- Job: join the two side plates of a hand-carried wafer frame rack at the top, and house two folding handles flush with its top face.
- Datum: middle of the top face; x forward, y right, z up.
- Side plates: inner faces at y ±101 mm. Their M4 screws arrive at x ±53, z −5 mm and reach 8.5 mm in.
- Handles: 97 mm long in x, 10 mm thick, folding outward to y ±80 mm. They turn on 4 mm rods along x at y ±21, z −5 mm, with a 0.8 mm washer at each end.
- Below: frames pass, no higher than z −27 mm.
- Load: 172 N upward in all, shared by the four rod ends; this is three times the full weight.
- Cleanroom, wiped with isopropanol.
- 300 a year.

The tray is a channel milled from 6061-T6 plate, 113 × 202 × 12.5 mm. Its 99 mm inside width takes the handle and two washers with 0.4 mm to spare. It is 10.4 mm deep, so a 10 mm handle lies flush and its eyes clear the floor by 0.4 mm.

The walls are 7 mm thick, which leaves 1.5 mm on each side of the M4 threads in their ends. The threads are 10 mm deep in 12 mm holes. Rod holes are 4.1 mm.

A notch 26 mm wide runs 32 mm in from the front and cuts the front wall through. If the rear wall takes all the bending, 86 N × 80 mm gives under 50 MPa even at its rod holes. The twist from the cut wall isn't covered by that sum, so the tray needs a proof load.

The part in FreeCAD (millimetres):

```python
"""Top tray."""

import FreeCAD as App
import Part
from FreeCAD import Vector

WIDTH = 234
PLATE_T = 16
SPAN = WIDTH - 2 * PLATE_T
M4 = 4
M4_CORE = 3.3
M4_THREAD, M4_DRILLED = 10, 12
TRAY_L = 113
TRAY_H = 12.5
TRAY_WALL = 7
TRAY_INSIDE = TRAY_L - 2 * TRAY_WALL
WALL_X = (TRAY_L - TRAY_WALL) / 2
NOTCH_W = 26
NOTCH_L, NOTCH_R = 32, 7
HANDLE_T = 10
TRAY_DEEP = HANDLE_T + 0.4  # the eyes turn clear of the floor
AXIS_DROP = HANDLE_T / 2  # rods and tray screws, below the top face
ROD_Y = 21
ROD_HOLE = 4.1

tray = Part.makeBox(TRAY_L, SPAN, TRAY_H, Vector(-TRAY_L / 2, -SPAN / 2, -TRAY_H))
inside = Part.makeBox(TRAY_INSIDE, SPAN, TRAY_DEEP, Vector(-TRAY_INSIDE / 2, -SPAN / 2, -TRAY_DEEP))
tray = tray.cut(inside)

notch = Part.makeBox(2 * NOTCH_L, NOTCH_W, TRAY_H, Vector(TRAY_L / 2 - NOTCH_L, -NOTCH_W / 2, -TRAY_H))
notch = notch.makeFillet(NOTCH_R, [e for e in notch.Edges if e.BoundBox.ZLength > TRAY_H / 2])
tray = tray.cut(notch)

for y in (-ROD_Y, ROD_Y):
    start = Vector(-TRAY_L / 2, y, -AXIS_DROP)
    tray = tray.cut(Part.makeCylinder(ROD_HOLE / 2, TRAY_L, start, Vector(1, 0, 0)))

for s in (1, -1):
    for x in (-WALL_X, WALL_X):
        mouth = Vector(x, s * SPAN / 2, -AXIS_DROP)
        inward = Vector(0, -s, 0)
        tray = tray.cut(Part.makeCylinder(M4_CORE / 2, M4_DRILLED, mouth, inward))
        tray = tray.cut(Part.makeCylinder(M4 / 2, M4_THREAD, mouth, inward))

result = tray
Part.show(result)
```
